Core of a quick-disconnect wrist: it joins a prosthetic hand to the latch parts that turn around it. Lengths run rearward from the face that meets the hand.

- Hand side: four M3 threads in the hand's platform, on a 10.2 mm radius, 90° apart.
- On the axis: a connector with an M12 × 1 thread at the front and a 14 mm body behind it, from 4 to 20 mm.
- A lock ring turns against a face at 6.3 mm. It has 24 detents on an 18.5 mm radius, for four M3 ball plungers 7 mm long. Their tails enter recesses in the platform, 3.2 mm wide and 1.2 mm deep.
- A latch sleeve of 29 mm bore slides behind it, and is kept from turning by a 2 mm pin at 11.3 mm.
- A cap with an M27 × 0.75 thread closes the rear at 18.6 mm.
- The front end matches a 45 to 50 mm socket ring.
- Pull 880 N, lowest possible mass, sweat; 200 a year.

The neighbours are all round and coaxial, so this is a turned part, with journal, bore and both threads cut in one chucking. A 48 × 2.5 mm flange meets the socket ring. A 41.6 mm barrel behind it gives the lock ring its face and the plungers 6.3 mm of thread.

The journal is 28.94 mm, for 0.06 mm of play in the sleeve. The 26.2 mm bore just leaves room for M3 cap heads beside the connector, so the screws go in from behind through a 4 mm floor. The thinnest section, at the cap's thread, has 85 mm², and 880 N gives it 10 MPa.

With stress that low, mass decides. The plug is 7075-T6, with two curved pockets 5 mm deep between the plungers and four shallow wells between the screws, all cut from the hand's side.

Bare 7075-T6 pits in sweat, the faster beside the stainless latch sleeve, so the plug is anodised, 10 µm thick and sealed. The coat adds about 0.01 mm to the journal's diameter and takes as much from a hole's. The sizes here are those after anodising: the journal is turned to 28.93 mm, the pin's hole is reamed to 1.99 mm, and the threads are cut to 6G, which leaves the coat its room.

CAD program (build123d, mm):

```python
"""Wrist plug. The face that meets the hand lies on z = 0, and the rear toward -z. Sizes are those after anodising."""

import math
from build123d import *

def polar(radius, degrees, about=(0, 0)):
    return about[0] + radius * math.cos(math.radians(degrees)), about[1] + radius * math.sin(math.radians(degrees))


DOWEL_D = 2
PRESS_SEAT = DOWEL_D - 0.02
FLANGE_D, FLANGE_THICK, BARREL_D, BARREL_END = 48, 2.5, 41.6, -6.3
JOURNAL_D, JOURNAL_END, WRIST_PLAY = 29, -18.6, 0.06
KEY_AT = -11.3
DETENTS = 24
CAP_THREAD = 27
PLUG_BORE, PLUG_FLOOR, PLUG_TAPPED = 26.2, 4, 6
PLUG_POCKET_R, PLUG_POCKET_WIDE, PLUG_POCKET_DEEP, PLUG_POCKET_ARC = 17, 5.2, 5, (116.5, 112)  # two arcs between the plungers, as start and sweep
COAX_THREAD = 12
WRIST_SCREWS = [polar(10.2, 60 + 90 * k) for k in range(4)]  # as (x, y)
PLUG_WELLS, PLUG_WELL_D, PLUG_WELL_DEEP = [polar(10.2, 15 + 90 * k) for k in range(4)], 6, 2.6  # between the screws, for lightness
PLUNGER_R, PLUNGER_ANGLES = 18.5, [(k + 0.5) * 360 / DETENTS for k in (4, 6, 16, 18)]
M3_CLEAR = 3.4


def aim(at, along, x=None):
    """The place at a point whose z points along a direction."""
    return Plane(origin=at, x_dir=x, z_dir=along).location


def outline(points, plane=Plane.XY):
    """A closed sketch through (x, y) or (x, y, corner radius)."""
    with BuildSketch(plane) as sketch:
        with BuildLine():
            Polyline(*[p[:2] for p in points], close=True)
        make_face()
        for x, y, radius in (p for p in points if len(p) == 3):
            fillet(sketch.vertices().sort_by_distance((x, y, 0))[0], radius)
    return sketch.sketch


def turned(points, mode=Mode.ADD):
    """Revolves a profile of (radius, z) about z."""
    return revolve(outline(points, Plane.XZ), Axis.Z, mode=mode)


def hole(at, along, d, depth, point=False, sink=0.0, lead=0.0):
    """A hole from a face: with the drill's 140 degree point, a 90 degree countersink, and its way in cleared over lead."""
    r, top = d / 2, max(sink, d) / 2
    profile = [(0, -lead), (top, -lead), (top, 0), (r, top - r), (r, depth), (0, depth + point * r * math.tan(math.radians(20)))]
    plane = Plane(aim(at, along) * Rot(90, 0, 0))
    revolve(outline(list(dict.fromkeys(profile)), plane), Axis(at, along), mode=Mode.SUBTRACT)


def plug_profile():
    r = (JOURNAL_D - WRIST_PLAY) / 2
    return [(COAX_THREAD / 2, 0), (FLANGE_D / 2 - 0.3, 0), (FLANGE_D / 2, -0.3), (FLANGE_D / 2, 0.3 - FLANGE_THICK), (FLANGE_D / 2 - 0.3, -FLANGE_THICK),
            (BARREL_D / 2, -FLANGE_THICK), (BARREL_D / 2, BARREL_END), (r, BARREL_END), (r, JOURNAL_END + 0.3), (r - 0.3, JOURNAL_END),
            (CAP_THREAD / 2, JOURNAL_END), (CAP_THREAD / 2, JOURNAL_END + PLUG_TAPPED), (PLUG_BORE / 2, JOURNAL_END + PLUG_TAPPED),
            (PLUG_BORE / 2, -PLUG_FLOOR), (COAX_THREAD / 2, -PLUG_FLOOR)]


PLUNGERS = [polar(PLUNGER_R, a) for a in PLUNGER_ANGLES]

with BuildPart() as part:
    turned(plug_profile())
    with BuildSketch():
        with BuildLine(mode=Mode.PRIVATE):
            arc = CenterArc((0, 0), PLUG_POCKET_R, *PLUG_POCKET_ARC)
        with PolarLocations(0, 2):
            SlotArc(arc, PLUG_POCKET_WIDE)
    extrude(amount=-PLUG_POCKET_DEEP, mode=Mode.SUBTRACT)
    for at in PLUG_WELLS:
        hole((*at, 0), (0, 0, -1), PLUG_WELL_D, PLUG_WELL_DEEP)
    for at in WRIST_SCREWS:
        hole((*at, -PLUG_FLOOR), (0, 0, 1), M3_CLEAR, PLUG_FLOOR)
    for at in PLUNGERS:
        hole((*at, 0), (0, 0, -1), 3, -BARREL_END)
    hole((0, JOURNAL_D / 2, KEY_AT), (0, -1, 0), PRESS_SEAT, 2)

result = part.part
```
